Wanted: a protective lid for a small circuit board on the outside of a prosthetic thigh socket, where it meets clothing, chairs and door frames.

The lid stands on a flat platform, 52 mm wide and 66 mm high, with 5 mm corners. Heights count from that platform. The board is 46 × 60 mm and 1.6 mm thick, and rests on four posts at 3 mm. The posts have M3 threads at 19 mm to each side and 26 mm above and below the centre; the board has matching 3.2 mm holes.

Cables plug in at three places, and each needs free space up to 10 mm high: the middle 22 mm of both long sides, and the middle 13 mm of the lower short side. The lid shouldn't stand out more than 15 mm. We make five a year, for indoor use.

The lid must take knocks without passing them to the board, and hold the board down as well. It is a box of PA12 with 2 mm walls, sintered from powder. That process makes the posts and cable openings in one go, without a mould for five pieces.

It covers the platform exactly and is 13 mm high. Inside it is 48 × 62 mm, so the board has 1 mm of room on every side, and 6.4 mm above it for components. Four 7 mm posts reach down from the roof to the board's face at 4.6 mm. The M3 screws run through them, so they clamp lid, board and platform together and don't bend the roof.

The screw heads are countersunk flush, and the upper edge is rounded by 2 mm, so that clothing slides over. The three openings are cut up from the rim, which lets the lid come off with the cables still plugged in.

The model, in CadQuery:

```python
"""Amplifier lid. Z = 0 lies 1 mm below the platform, so the rim stands at Z = 1."""

import cadquery as cq

UP = (True, True, False)


def corners(x, y):
    return [(x, y), (-x, y), (-x, -y), (x, -y)]


POD_SIZE = (52, 66)
POD_SCREWS = corners(19, 26)
POD_SEAT, POD_RIM, POD_TOP = 4, 1, 14
BOARD = 1.6
CLEARANCE = {2: 2.2, 2.5: 2.7, 3: 3.4, 4: 4.5, 6: 6.6, 8: 9}


def slab(width, length, z0, z1, at=(0, 0)):
    """A block from one height to another."""
    return cq.Workplane("XY", origin=(*at, z0)).box(width, length, z1 - z0, centered=UP)


lid = (
    slab(*POD_SIZE, POD_RIM, POD_TOP)
    .edges("|Z").fillet(5)
    .faces(">Z").edges().fillet(2)
    .cut(slab(POD_SIZE[0] - 4, POD_SIZE[1] - 4, POD_RIM, POD_TOP - 2).edges("|Z").fillet(3))
)

posts = (
    cq.Workplane("XY", origin=(0, 0, POD_SEAT + BOARD))
    .pushPoints(POD_SCREWS)
    .circle(7 / 2)
    .extrude(POD_TOP - 2 - POD_SEAT - BOARD)
)

# Holes for ISO 10642 heads, which lie flush at top.
lid = (
    lid.union(posts)
    .faces(">Z").workplane(origin=(0, 0, POD_TOP))
    .pushPoints(POD_SCREWS)
    .cskHole(CLEARANCE[3], 2.24 * 3, 90)
)

lid = lid.cut(slab(60, 22, POD_RIM, POD_TOP - 3))  # the electrode plugs, left and right
lid = lid.cut(slab(13, 10, POD_RIM, POD_TOP - 3, (0, -POD_SIZE[1] / 2)))  # the lead's plug

result = lid
```
